Two spray nozzles must stand in front of the crossbeam of a panel-washing brush. The part that holds them shares the pole bracket's bolts. Datum: beam top, midway between those bolts; x along the beam, y rearward, z up, in mm.

- The beam's top is flat from y -20 to 20.
- The bracket's foot, 95 long in x, clamps this part to the beam with two M5 bolts at x ±39, y 0.
- Nozzles at x ±137.5, y -36 point down. Their G1/8 threads (9.73 outside) pass up through this part into elbows. Nozzle and elbow nut are both hexagons 14 across flats and clamp it between them.
- The elbows' tube ports lie 21 above their seats and must line up with a tee at z 28.
- Each end carries under 0.1 kg.
- Outdoors and wet, handled with bare hands; 200 a year.

The tee's height sets the form. With ports 21 mm above their seats, the elbows must stand at z 7, while the middle lies flat on the beam. A 1.5 mm sheet, joggled up by 5.5 mm at each end, does this in one piece without spacers.

It is laser cut from 304 and bent on a brake. Each joggle runs at 45 degrees from x 122, so the ear is flat again about 1 mm before the corners of the nozzle's hexagon. The ears reach forward to y -44.5, and the bar widens toward them from x 100. Their 10 mm holes pass the thread.

0.1 kg at 90 mm beyond the bracket's foot bends the 41 mm wide middle with only about 6 MPa, so thicker sheet would add weight for nothing. Both rims are chamfered 0.3 mm for bare hands and so that the powder coat holds at the edges.

CAD program (build123d, mm):

```python
"""Nozzle bar."""

import math
from build123d import *

NOZZLE_SPAN = 275
NOZZLE_Y = -36
BAR_T, BAR_STEP, BAR_WEB, BAR_REAR, BAR_FRONT, BAR_EAR, BAR_HOLE = 1.5, 5.5, 122, 19, -22, 8.5, 10  # the bar's plan
BAR_ARM, BAR_EAR_REAR, BAR_BEND_R, BAR_SLOPE = 110, -4, 1.5, 45
BAR_BREAK = 0.3  # chamfer round both faces of the bar
FOOT_L = 95
FOOT_BOLTS = 78
CLEARANCE = {3: 3.4, 4: 4.5, 5: 5.5, 6: 6.6}
X = Vector(1, 0, 0)
Y = Vector(0, 1, 0)
CUT = Mode.SUBTRACT


def nozzle_bar_plan(longer=0.0):
    """The bar from above; its flat blank has ears that are longer by what the bends take."""
    tip, ear_front = NOZZLE_SPAN / 2 + BAR_EAR + longer, NOZZLE_Y - BAR_EAR
    half = [(BAR_ARM - 10, BAR_FRONT), (BAR_ARM + 10, ear_front), (tip, ear_front), (tip, BAR_EAR_REAR), (BAR_ARM + 10, BAR_EAR_REAR), (FOOT_L / 2, BAR_REAR)]
    with BuildSketch() as plan:
        Polygon(*half, *[(-x, y) for x, y in half[::-1]], align=None)
        fillet(plan.vertices(), 4)
        with Locations(*[(side * (NOZZLE_SPAN / 2 + longer), NOZZLE_Y) for side in (-1, 1)]):
            Circle(BAR_HOLE / 2, mode=CUT)
        with GridLocations(FOOT_BOLTS, 0, 2, 1):
            Circle(CLEARANCE[5] / 2, mode=CUT)
    return plan.sketch


mid, top, tip = BAR_T / 2, BAR_STEP + BAR_T / 2, NOZZLE_SPAN / 2 + 2 * BAR_EAR
ear = BAR_WEB + BAR_STEP / math.tan(math.radians(BAR_SLOPE))
with BuildPart() as bar:
    with BuildLine(Plane.XZ) as path:
        FilletPolyline((-tip, top), (-ear, top), (-BAR_WEB, mid), (BAR_WEB, mid), (ear, top), (tip, top), radius=BAR_BEND_R + BAR_T / 2)
    with BuildSketch(Plane(origin=(-tip, 0, top), x_dir=Y, z_dir=X)):
        Rectangle(4 * abs(NOZZLE_Y), BAR_T)
    sweep(path=path.line)
    plan = nozzle_bar_plan()
    extrude(plan, 2 * BAR_STEP, both=True, mode=Mode.INTERSECT)
    rim = plan.face().outer_wire()
    chamfer([edge for edge in bar.edges() - bar.edges().filter_by(Axis.Z) if rim.distance_to(tuple(edge @ 0.5)[:2]) < 0.01], BAR_BREAK)

result = bar.part
```
